- Turns with a toy's leg inside the trunk: bearing, clicks and end stops of the hip. The same piece must fit both sides.
- Datum: hip axis and the leg's face; lengths run into the trunk.
- Leg: a peg 16 mm across and 5 long, with four keys 3.6 wide and 19.2 across, one pointing to the foot; a 2.6 mm screw on the axis.
- Trunk wall: from 0.4 to 2.4, with a 22.3 hole.
- Click spring: behind the axis; a nose 5.6 wide, 0.8 radius, centred at 6.3. Free, it stands 14.95 from the axis; 9 N/mm.
- Fixed stop: before the axis, 7.9 wide, its end 12.15 from it.
- Travel: 90°, from leg forward to leg down, with a click at both ends and at 6.3° from each.
- The other hip's space begins at 10.4.
- 5.6 N m at either end of travel.
- 200,000 a year.

Acetal slides on the ABS trunk without grease and keeps its teeth, so bearing, clicks and stops go into one moulding.

The journal is 22 mm, with 0.3 mm of play. Behind the wall the wheel grows to 16 mm radius, so the leg can't be pulled out. It ends at 9.4 mm, 1 mm short of the other hip's space.

A 90° sector is cut out for the fixed stop. Its ends take 5.6 N m / 13.8 mm = 406 N on 3.3 × 6.6 mm, or 19 MPa. The sector's floor, at 12 mm radius, runs on the stop's end as a second bearing against the spring.

Eight troughs lie at 15.5 mm radius, so the nose is pressed in by 0.55 mm, or 0.4 once the play is taken up. Between the outer pairs the clicks are an even 15.5°. The pattern is symmetrical, so one piece serves left and right.

The keyways lie 45° from the sector's middle. Hollowing leaves 1.8 mm at the rim and 2.4 mm behind the faces that meet the stop.

The model, in CadQuery:

```python
"""Hip wheel. The ends of its open sector meet a stop in the crotch, upright and standing. It has a trough at each end, and even clicks from the seated pose on."""

import math
import cadquery as cq

WALL = 2.0
WELDED_WALL = 2.4
DRAFT = 1.0
RIB_DRAFT = 0.6
GAP = 0.4
FIT = 0.2
CLEAR_D = 2.9
WELL_FLOOR = 1.8
PEG_D, PEG_L, PEG_ROOT, KEY_REACH, KEY_W, JOURNAL_D = 16, 5, 0.6, 19.2, 3.6, 22
FLANGE_AT, WEB = WALL + 2 * GAP, 1.8  # this and the wheels' lengths are measured from the limb's face
HIP_WHEEL_R = 16
HIP_CLICKS = 5
HIP_WHEEL_L = 9.4
HIP_SECTOR_R = 12
HIP_STOP_W = 8
TOOTH_H, TROUGH_H, TROUGH_W = 0.5, 0.3, 1.3
LEAD_IN = 0.3
DRUM_R = 32
SOLE_Y = -75
FOOT_H = 69
FOOT_L = 25
FOOT_EDGE = 3.5
HIP_RANGE = 90
LEAN = 9


def sin(angle):
    return math.sin(math.radians(angle))


def cos(angle):
    return math.cos(math.radians(angle))


def polar(radius, angle):
    return radius * cos(angle), radius * sin(angle)


LEG_PITCH = math.degrees(math.asin((FOOT_H / 2 - DRUM_R) / -(SOLE_Y + FOOT_L - FOOT_EDGE)))  # heel and hip drum both lie on the floor
HIP_ANGLE = LEAN - LEG_PITCH  # the first click after sitting upright, with the seat flat on the floor


def block(plane, w, h, length, angle=DRAFT, corner=0):
    """A drafted block, w by h on the plane."""
    outline = cq.Sketch().rect(w, h)
    if corner:
        outline = outline.vertices().fillet(corner)
    return plane.placeSketch(outline).extrude(length, taper=angle, combine=False)


def keyed(turn, grow):
    """The round and the four keys of a limb's peg, or of its socket, turned about z."""
    sizes = KEY_REACH + grow, KEY_W + grow
    peg = cq.Workplane("XY").circle((PEG_D + grow) / 2).extrude(PEG_L, taper=RIB_DRAFT)
    for w, h in (sizes, sizes[::-1]):
        plane = cq.Workplane("XY").transformed(rotate=(0, 0, turn))
        peg = peg.union(block(plane, w, h, PEG_L, RIB_DRAFT, PEG_ROOT))
    return peg


def toothed(plane, radius, troughs, length):
    """A disc with round troughs at these rising angles, and rounded teeth between them that click both ways. A short tooth is lower."""
    flank = radius - TOOTH_H + TROUGH_H
    half = math.degrees(TROUGH_W / 2 / flank)
    disc = plane.moveTo(*polar(flank, troughs[0] - half))
    for a, b in zip(troughs, [*troughs[1:], troughs[0] + 360]):
        crest = min(radius, flank + math.radians(b - a - 2 * half) * flank / 5)
        disc = disc.threePointArc(polar(radius - TOOTH_H, a), polar(flank, a + half))
        disc = disc.threePointArc(polar(crest, (a + b) / 2), polar(flank, b - half))
    return disc.close().extrude(length)


def fan(plane, inner, outer, swing, width, length):
    """The room that a radial bar of that width sweeps, swing degrees about +x."""
    apex = -width / 2 / sin(swing / 2)
    x, y = polar(3 * outer, swing / 2)
    wedge = plane.polyline([(apex, 0), (apex + x, -y), (3 * outer, 0), (apex + x, y)]).close().extrude(length)
    return plane.circle(outer).circle(inner).extrude(length).intersect(wedge)


def wheel_hub(journal):
    """A click wheel's journal, along z from the limb's face."""
    return (
        cq.Workplane("XY", origin=(0, 0, GAP / 2))
        .circle(journal / 2)
        .extrude(FLANGE_AT - GAP / 2)
        .faces("<Z")
        .edges()
        .chamfer(LEAD_IN)
        .union(
            cq.Workplane("XY", origin=(0, 0, FLANGE_AT))
            .circle(journal / 2)
            .extrude(PEG_L + WELL_FLOOR - FLANGE_AT, taper=DRAFT)
        )
    )


def wheel_socket(turn):
    mouth = cq.Workplane("XY").circle((PEG_D + FIT + 2 * PEG_ROOT) / 2).extrude(2 * PEG_ROOT, taper=45)
    clearance = cq.Workplane("XY").circle(CLEAR_D / 2).extrude(2 * PEG_L)
    return keyed(turn, FIT).union(mouth).union(clearance)


clicks = [0, *(HIP_ANGLE + k * (HIP_RANGE - 2 * HIP_ANGLE) / HIP_CLICKS for k in range(HIP_CLICKS + 1)), HIP_RANGE]
flange = cq.Workplane("XY", origin=(0, 0, FLANGE_AT))
web = cq.Workplane("XY", origin=(0, 0, FLANGE_AT + WEB))

pocket = (
    web.circle(HIP_WHEEL_R - TOOTH_H - WEB)
    .extrude(HIP_WHEEL_L)
    .cut(fan(web, HIP_SECTOR_R - WEB, 2 * HIP_WHEEL_R, HIP_RANGE, HIP_STOP_W + 2 * WELDED_WALL, HIP_WHEEL_L))
)
wheel = (
    toothed(flange, HIP_WHEEL_R, [180 - HIP_RANGE / 2 + click for click in clicks], HIP_WHEEL_L - FLANGE_AT)
    .cut(fan(flange, HIP_SECTOR_R, 2 * HIP_WHEEL_R, HIP_RANGE, HIP_STOP_W, HIP_WHEEL_L - FLANGE_AT))
    .cut(pocket)
    .union(wheel_hub(JOURNAL_D))
    .cut(wheel_socket(45))
)

result = wheel
```
